- Needed: 2,000,000 a year, one per lighter.
- Holds the two halves of a plastic handle together round a steel barrel, and finishes the joint.
- Datum: barrel axis is z, zero at the handle's base; x toward the thumb, +y to the back.
- The halves form a round nose, ø11.36 at z 124 tapering to ø10.8 at z 147.
- On the nose's back stands a catch: 5 mm wide, z 134 to 136.5, 6.3 mm from the axis, flat below and sloped above.
- The handle ends in a plane through z 127.8 on the axis, which drops 20.5° toward the finger's side. Its section there spans about x -15 to 7.8.
- It goes on last, from the tip, over a shroud of ø10.5.
- A 20 N side load at the tip spreads the nose's mouth with 90 N.
- -10 to 55 °C.

This is a hoop that must stretch once and then hold. I choose polypropylene, moulded round a core pin, with a slide for the window.

The bore follows the nose with 0.1 mm of play per side, from about ø11.5 to ø11.0, so it also clears the ø10.5 shroud. On its way down the ring below the window must pass the catch, and it is tightest at the window's foot: 6.3 + 5.56 = 11.86 mm against 11.32 mm, a stretch of nearly 5%, which PP takes. The catch then drops into a 5.6 x 2.7 mm window, and its flat foot stops the collar from coming off.

The 90 N is carried by two walls. Counting only the top 10 mm at 1 mm thick, 90/(2 x 10) = 4.5 MPa.

Outside, the collar runs from the handle's oval to a 12.8 mm round end. The lower face is cut on the handle's slant, and the thin toe is blunted at x = -13.4.

CAD program (CadQuery, mm):

```python
"""Collar."""

import cadquery as cq

PLAY = 0.2
SEAM_Z, SEAM_TILT = 127.8, 20.5
NOSE_D = 10.8
NOSE_Z = (124, 147)
CATCH_W = 5
CATCH_Z = (134, 136.5)
COLLAR = [(121.5, -16.5, 7.9), (124.5, -12.4, 7.7), (127.5, -9.3, 7.5), (131, -7.8, 7.3), (135, -7.2, 7.1), (139.5, -6.9, 6.9), (144, -6.7, 6.7),
          (148.6, -6.4, 6.4)]
COLLAR_TOE = -13.4


def seam():
    """The slanted plane between shells and collar."""
    return cq.Workplane("XY", origin=(0, 0, SEAM_Z)).transformed(rotate=(0, -SEAM_TILT, 0))


def collar_outside():
    sections = [
        cq.Wire.makeEllipse(
            (radius - left) / 2,
            radius,
            cq.Vector((left + radius) / 2, 0, z),
            cq.Vector(0, 0, 1),
            cq.Vector(1, 0, 0),
        )
        for z, left, radius in COLLAR
    ]
    body = cq.Workplane(obj=cq.Solid.makeLoft(sections)).edges(">Z").fillet(0.6)
    body = body.intersect(seam().rect(80, 80).extrude(50))
    toe = (  # blunts the toe
        cq.Workplane("XY", origin=(COLLAR_TOE + 16, 0, COLLAR[0][0]))
        .ellipse(16, 9)
        .extrude(30)
    )
    return body.intersect(toe)


def collar_bore():
    """It passes over the shroud, and hoops the nose of both shells"""
    (foot, top), r = NOSE_Z, (NOSE_D + PLAY) / 2
    end = COLLAR[-1][0]
    return (
        cq.Workplane("XZ")
        .polyline([(0, foot), (r + 0.28, foot), (r, top + PLAY / 2), (r, end), (0, end)])
        .close()
        .revolve(360, (0, 0, 0), (0, 1, 0))
    )


def collar_window():  # takes the catch
    foot, top = CATCH_Z
    return cq.Workplane("XY", origin=(0, 0, foot - PLAY)).box(
        CATCH_W + 3 * PLAY, 30, top - foot + PLAY, centered=(True, False, False)
    )


result = collar_outside().cut(collar_bore()).cut(collar_window())
```
